A disc brush on a scrubbing machine hangs from its motor hub and must tilt to follow the floor. This part joins the hub to the ring that carries the brush.

Datum: the hub's axis and the cross pin's axis, which meet at right angles.
- Hub: 66 mm diameter, bottom face 20 mm below the pin.
- Pin: slotted spring pin, 12 mm nominal diameter (12.5 to 12.8 mm when free), 90 mm long, tight in the hub.
- Brush ring: 6 mm plate with a 290 mm bore, its top 29 mm below the pin. It is welded to this part.
- Fixed nuts pass overhead, 44 mm above the pin.
- Tilt about the pin: about 5° each way, then a stop.
- Torque 70 N·m at work and 323 N·m if the brush jams; 760 N downward.
- Wet, with detergent and grit.
- 160 a year.

The hub needs a bridge across the ring with a cheek on each side for the pin. Steel channel is that shape already, so the arm is a sawn length of 80 × 50 × 6 in S235, open side up, with both cheeks drilled in line. It is painted with the ring.

The inside width of 68 mm takes the 66 mm hub with 1 mm on each side. The web lies 3 mm under the hub, so the hub's chamfered edge meets it at about 6° and forms the stop without another part. Cold-formed channel of this wall has an inside corner radius of up to about 9 mm, and the arm is drawn with that. It stands 4.9 mm above the web at the hub's side, so a hub with a square edge would foul it by 1.9 mm. The hub's designer is therefore asked for a chamfer on the lower edge, 3 mm in and 6 mm up. At only 3 mm up, the hub would meet the radius after 0.5 mm of its 1 mm side play. The chamfer puts the stop at 5.9° instead of 5.4°. Outside the hub the spring pin can open to 12.8 mm and would bind in 12.5 mm holes. The cheeks are drilled 13 mm, so that the arm turns on the pin while the pin stays tight in the hub.

In a jam each cheek takes 323,000 / 74 = 4.4 kN from the pin, which is 61 MPa on 12 × 6 mm.

A length of 340 mm laps the ring by 25 mm at each end for the weld. The cheeks end 21 mm above the pin, 23 mm below the nuts overhead when level and about 17 mm when tilted.

The part in FreeCAD (millimetres):

```python
"""Drive arm.

The origin is on the hub's axis at the underside of the web, 29 mm below the pin's axis.
x runs along the channel, y along the pin and z up.
"""

import FreeCAD as App
import Part
from FreeCAD import Vector

STRIP = 6
BRUSH_D = 457
BRUSH_H = 65
BRUSH_BORE = 290
ROCK_Z = 100
ARM = (80, 50, 6)
CORNER_R = 9  # largest inside radius of cold-formed channel
PIN_HOLE = 13  # the spring pin opens to 12.8 outside the hub


def rounded_block(length, width, height, z, radius):
    """Block standing on z, with its two long bottom edges rounded."""
    block = Part.makeBox(length, width, height, Vector(-length / 2, -width / 2, z))
    edges = [
        e for e in block.Edges
        if e.BoundBox.XLength > length / 2 and e.BoundBox.ZMax < z + height / 2
    ]
    return block.makeFillet(radius, edges)


w, h, wall = ARM
channel = rounded_block(BRUSH_D, w - 2 * wall, h - wall, wall, CORNER_R)
bolt_hole = Part.makeCylinder(
    PIN_HOLE / 2, 2 * w, Vector(0, -w, ROCK_Z - BRUSH_H - STRIP), Vector(0, 1, 0)
)

result = (
    rounded_block(BRUSH_BORE + 50, w, h, 0, CORNER_R + wall)
    .cut(channel)
    .cut(bolt_hole)
)
Part.show(result)
```
